A rover's suspension arm is a milled aluminium channel, 56 x 22 mm outside with 3.5 mm side walls. This cover closes it, so that the two resist 70 N m of twist as one box. Seen from outside, the beam runs to the left of its pivot; distances are along the beam from the pivot, then up from its centreline. The seat is 5 mm deep and 49 mm wide, rounded at 24.5 mm about the pivot, with a slanting end from 175.5 mm at the lower edge to 204.5 at the upper. Dowels of 6 mm stand 3.5 mm above it at (28, ±18), (190, 18) and (168, −17.5). M3 threads for button-head screws, with heads 5.7 mm across and 1.65 mm high, wait at (91, −12) and (165, 12). A connector comes within 1 mm of the seat, and mechanics open the cover to reach it. Outdoor use, 80 a year.

Twist makes the cover slide along the channel, and two M3 screws can't stop that. The dowels do. The shear is about 70,000 / (2 x 1000 mm²) = 35 N/mm, roughly 2.6 kN a dowel over the beam's length, or 150 MPa on the hole's wall. That rules out plastic and soft sheet, so I mill the cover from 6061-T6 and anodise it.

The dowel holes are 6.05 mm, close enough to share the load and loose enough to lift off by hand. They are blind, 4 mm deep, so the outside stays closed. The outline keeps 0.2 mm of play in the seat.

The cover lies flush with the arm, and a 0.2 mm gap gives no hold to lift it by. So the hole at (91, −12) is drilled 3.4 mm and tapped M4 through the 3 mm under its counterbore; the program draws this thread as a 4 mm hole. The M3 screw still passes, and an M4 screw put in by three turns draws the cover off.

The full 5 mm is needed only at the edges, the dowels and the tapped hole. Between them I thin the cover from inside to 2.2 mm. A slot of 140 x 15 mm, 3.5 mm deep, runs along the outside and leaves 1.5 mm under it. One screw head sits down in it and the other in a 2 mm counterbore, so neither stands proud.

CAD program (CadQuery, mm):

```python
"""Arm cover B. The pivot's axis is x = y = 0, and z = 0 is the arm's inner face, 17 mm under the seat.
It is drawn with the beam toward +x and mirrored at the end, so the finished cover runs toward -x."""

import cadquery as cq

CLEAR = {3: 3.4, 4: 4.5, 5: 5.5, 6: 6.6}
ARM_T = 22
ARM_H = 56
ARM_RIM = 3.5
SLOT_FROM, SLOT_TO, SLOT_AT, SLOT_W, SLOT_DEEP = 32, 172, 11.5, 15, 3.5
ARM_COVER_T = 5
ARM_COVER_END = (175.5, 204.5)
ARM_SKIN = 2.2
ARM_BOSSES, ARM_BOSS_D = ((91, -12), (165, 12)), 10  # the second screw, down in the slot
ARM_DOWELS, DOWEL, DOWEL_UP = ((28, 18), (28, -18), (190, 18), (168, -17.5)), (6, 12), 3.5  # they pass the shear between arm and cover, so that the two twist as one box
ARM_HOLLOW = (34, 161)
CORNER_R = 4.5


def rods(places, diameter, z0, z1):
    return cq.Workplane("XY", origin=(0, 0, z0)).pushPoints(places).circle(diameter / 2).extrude(z1 - z0)


def rounded_box(size, radius, centre, z0, z1):
    return cq.Workplane("XY", origin=(*centre, z0)).rect(*size).extrude(z1 - z0).edges("|Z").fillet(radius)


ARM_COVER_AT, ARM_IN = ARM_T - ARM_COVER_T, ARM_H / 2 - ARM_RIM
DOWEL_HOLE = DOWEL[0] + 0.05


def arm_pocket(clear=0.0):
    """The cover's seat."""
    half, (low, high) = ARM_IN - clear, ARM_COVER_END
    return (
        cq.Workplane("XY", origin=(0, 0, ARM_COVER_AT))
        .moveTo(0, -half)
        .lineTo(low - clear, -half)
        .lineTo(high - 2 * clear, half)
        .lineTo(0, half)
        .threePointArc((-half, 0), (0, -half))
        .close()
        .extrude(ARM_COVER_T)
        .edges("|Z")
        .edges("not <X")
        .fillet(CORNER_R)
    )


def arm_reliefs(inset):
    """The thinned fields below the slot, on both sides of the first screw."""
    (x0, x1), x, boss = ARM_HOLLOW, ARM_BOSSES[0][0], ARM_BOSS_D / 2
    low, high = inset - ARM_IN, SLOT_AT - SLOT_W / 2 - ARM_SKIN
    return [
        rounded_box((b - a, high - low), CORNER_R, ((a + b) / 2, (low + high) / 2), 0, ARM_T - ARM_SKIN)
        for a, b in ((x0 + inset, x - boss), (x + boss, x1 - inset))
    ]


def arm_slot():
    return rounded_box((SLOT_TO - SLOT_FROM, SLOT_W), CORNER_R, ((SLOT_FROM + SLOT_TO) / 2, SLOT_AT), ARM_T - SLOT_DEEP, ARM_T)


COVER_PLAY, COVER_LAND, COVER_HEAD_HOLE = 0.2, 3, 6.2
COVER_PULLER = 4  # M4 thread round the first M3 screw, drawn at its full diameter: a screw in it draws the cover off
COVER_SEATS = (ARM_T - 2, ARM_T - SLOT_DEEP)  # under the heads of its two screws


def cover_reliefs():
    disc = cq.Workplane("XY").circle(ARM_IN - COVER_LAND).extrude(ARM_T - ARM_SKIN)
    return [disc, *arm_reliefs(COVER_LAND)]


hand = -1

cover = arm_pocket(COVER_PLAY).cut(arm_slot())
for relief in cover_reliefs():
    cover = cover.cut(relief)
cover = (
    cover.cut(rods(ARM_DOWELS, DOWEL_HOLE, ARM_COVER_AT, ARM_COVER_AT + DOWEL_UP + 0.5))
    .cut(rods(ARM_BOSSES, CLEAR[3], 0, ARM_T))
    .cut(rods(ARM_BOSSES[:1], COVER_HEAD_HOLE, COVER_SEATS[0], ARM_T))
    .cut(rods(ARM_BOSSES[:1], COVER_PULLER, ARM_COVER_AT, COVER_SEATS[0]))  # drilled 3.4, tapped M4
)
if hand < 0:
    cover = cover.mirror("YZ")

result = cover
```
